- Ties a toy's wheel axle to its last gear, but lets go when a child forces the wheel.
- Datum: the gear's inner face, measured outward along the axle.
- Axle: 3 mm, knurled up to 3.2 from 0 to 5 mm, with a fixed 7.2 mm flange at 10.6 mm. The hub goes on from the inner end.
- Gear: 4 mm wide, bore 5.85. Its inner face has a recess, 14.2 across and 1.3 deep. In the recess's floor are 12 radial gaps, 0.7 deep, with 45 degree flanks, between radii of 4.5 and 6.9.
- Spring: 5.8 mm inside, 13 N, between gear and flange.
- Another gear turns 0.6 mm inside the datum.
- The motor delivers up to 0.1 N m; the child twists with 0.34. Slip belongs between 0.1 and 0.2 N m.
- Greased; 200,000 a year, two a toy.

Driving and slipping both happen on one ring of face teeth, so the hub is a toothed flange with a long sleeve, moulded in acetal to slide well in grease. The 12 teeth have 45 degree flanks and engage by 0.6 mm. At a mean radius of 5.7 mm, 13 N gives 0.074 N m without friction. With friction I expect 0.11 to 0.18, to be tested.

The flange is 13.8 mm across and 1.2 mm thick, and lies inside the gear's recess, clear of the next gear. The sleeve guides gear and spring. It runs to 10.6 mm and stops on the axle's flange, so pressing the hub home also sets the spring's length.

Only the first 5 mm of bore, at 2.975 mm, grip the knurl. The rest is 3.25 mm or more and passes over it. The press swells the sleeve by an estimated 0.16 mm, so it is moulded at 5.6 mm, which leaves the gear about 0.1 mm to turn and slide.

CAD program (CadQuery, mm):

```python
"""Clutch hub. It is pressed on until its sleeve meets the axle's flange, which sets the spring's length."""

import math
import cadquery as cq

LEAD_IN = 0.3
AXLE_D = 3
AXLE_FLANGE_X = (32.1, 33.1)
PRESS = 0.025
OUTPUT_X = (21.5, 25.5)
CLUTCH_TEETH, CLUTCH_RING, CLUTCH_LIFT, CLUTCH_GAP, CLUTCH_FLANGE, CLUTCH_HUB = 12, (4.7, 6.7), 0.6, 0.1, 1.2, 5.6  # face teeth with flanks of 45 degrees
CLUTCH_GRIP = 5  # length of the hub on its knurl
COIL_FITTED = AXLE_FLANGE_X[0] - OUTPUT_X[1]


def slope(length, angle):
    return abs(length) * math.tan(math.radians(angle))


def post(z, d, length, draft):
    """Round boss or hole, d across at height z; a negative draft widens it as it goes."""
    way = cq.Vector(0, 0, math.copysign(1, length))
    return cq.Solid.makeCone(d / 2, d / 2 - slope(length, draft), abs(length), cq.Vector(0, 0, z), way)


OUTPUT_W = OUTPUT_X[1] - OUTPUT_X[0]


def clutch_teeth():
    """The hub's face teeth, on its flange."""
    low, high, middle = CLUTCH_FLANGE, CLUTCH_FLANGE + CLUTCH_GAP + CLUTCH_LIFT, CLUTCH_FLANGE + CLUTCH_GAP + CLUTCH_LIFT / 2

    def half(r, z):
        return math.pi * r / (2 * CLUTCH_TEETH) + middle - z

    ends = [
        cq.Wire.makePolygon(
            [cq.Vector(r, -half(r, low), low), cq.Vector(r, half(r, low), low), cq.Vector(r, half(r, high), high), cq.Vector(r, -half(r, high), high)],
            close=True,
        )
        for r in CLUTCH_RING
    ]
    tooth = cq.Workplane(obj=cq.Solid.makeLoft(ends, True))
    return [tooth.rotate((0, 0, 0), (0, 0, 1), 360 * k / CLUTCH_TEETH) for k in range(CLUTCH_TEETH)]


CLUTCH_R = CLUTCH_RING[1] + 0.2

length = OUTPUT_W + COIL_FITTED
hub = (
    cq.Workplane("XY")
    .circle(CLUTCH_R)
    .extrude(CLUTCH_FLANGE)
    .union(post(CLUTCH_FLANGE, CLUTCH_HUB, length - CLUTCH_FLANGE, 0.6))
)
for tooth in clutch_teeth():
    hub = hub.union(tooth)

hub = (
    hub.cut(cq.Workplane("XY").circle((AXLE_D - PRESS) / 2).extrude(CLUTCH_GRIP))
    .cut(post(CLUTCH_GRIP, AXLE_D + 0.25, length - CLUTCH_GRIP, -0.6))
    .cut(post(CLUTCH_GRIP, AXLE_D + 0.25, -0.5, 20))
    .cut(post(length, AXLE_D + 0.3 + 2 * LEAD_IN, -(LEAD_IN + 0.1), 45))
)

result = hub
```
